Two of these sit on the front edge of a stone table that tilts to 85 degrees, 725 mm either side of its middle.

- Each holds a removable steel stop, 101.6 mm wide, 22.2 mm thick and 300 mm long, upright to the table's surface.
- The table's edge is a tube 120.65 mm high with 10 mm corners; the stone lies 90 mm above its top.
- The stop has an M12 thread 64 mm from its lower end, for a bolt from the front.
- A separate floor, welded under the pocket, carries the stop's end.
- With the table up, a 1000 kg slab rests on both stops: 4.9 kN each, at worst at the stop's tip. The pocket's mouth is 10 mm below the tube's top.
- Stops are fitted by hand, with gritty fingers.
- 120 a year.

A channel welded open side to the tube makes a socket with one part, the tube closing the fourth side. I saw it from S235 channel, 120.65 x 31.75 x 6.35 mm.

Inside it leaves 107.95 x 25.4 mm, so the stop has 6.3 mm of play in width and 3.2 mm in thickness and still goes in when gritty.

The load levers the stop outward at the mouth and inward at its foot. The stop's tip is 300 - 128 = 172 mm beyond the mouth, and the tube's flat gives 101 mm of bearing, so the mouth takes 4.9 x (172 + 101) / 101 = 13 kN. The stop nearly fills the width, so this goes into the two flanges close to the corners.

The pocket is 128 mm long. A 13.5 mm hole at half its length lines up with the stop's thread, and the bolt keeps the stop from sliding out when the table is up. It must stay slack: run it in, then back it off one and a half turns, 2.6 mm. For its foot to reach the tube, the stop has to move 3.2 x 64 / 101 = 2 mm at the bolt. A tight bolt would carry the load in the tube's place, with 4.9 x 172 / 64 = 13 kN in the bolt and 18 kN at the mouth, and would bend the web.

CAD program (CadQuery, mm):

```python
"""Stop pocket. z = 0 is its mouth, 10 mm below the tube's top; y = 0 is its front, and its open side faces the tube, toward +Y."""

import cadquery as cq

CLEAR = {4: 4.5, 5: 5.5, 6: 6.6, 8: 9, 10: 11, 12: 13.5, 16: 17.5, 20: 22}  # ISO 273 medium

POCKET = (120.65, 31.75, 6.35)
POCKET_L = 128


def channel(section, length):
    width, height, wall = section
    outer = cq.Workplane("XY", origin=(0, 0, -length)).box(
        width, height, length, centered=(True, False, False)
    )
    inner = cq.Workplane("XY", origin=(0, wall, -length)).box(
        width - 2 * wall, height - wall, length, centered=(True, False, False)
    )
    return outer.cut(inner)


# Takes a slab stop while the table is tilted for loading
hole = (
    cq.Workplane("XZ", origin=(0, 0, -POCKET_L / 2))
    .circle(CLEAR[12] / 2)
    .extrude(-POCKET[2])
)
result = channel(POCKET, POCKET_L).cut(hole)
```
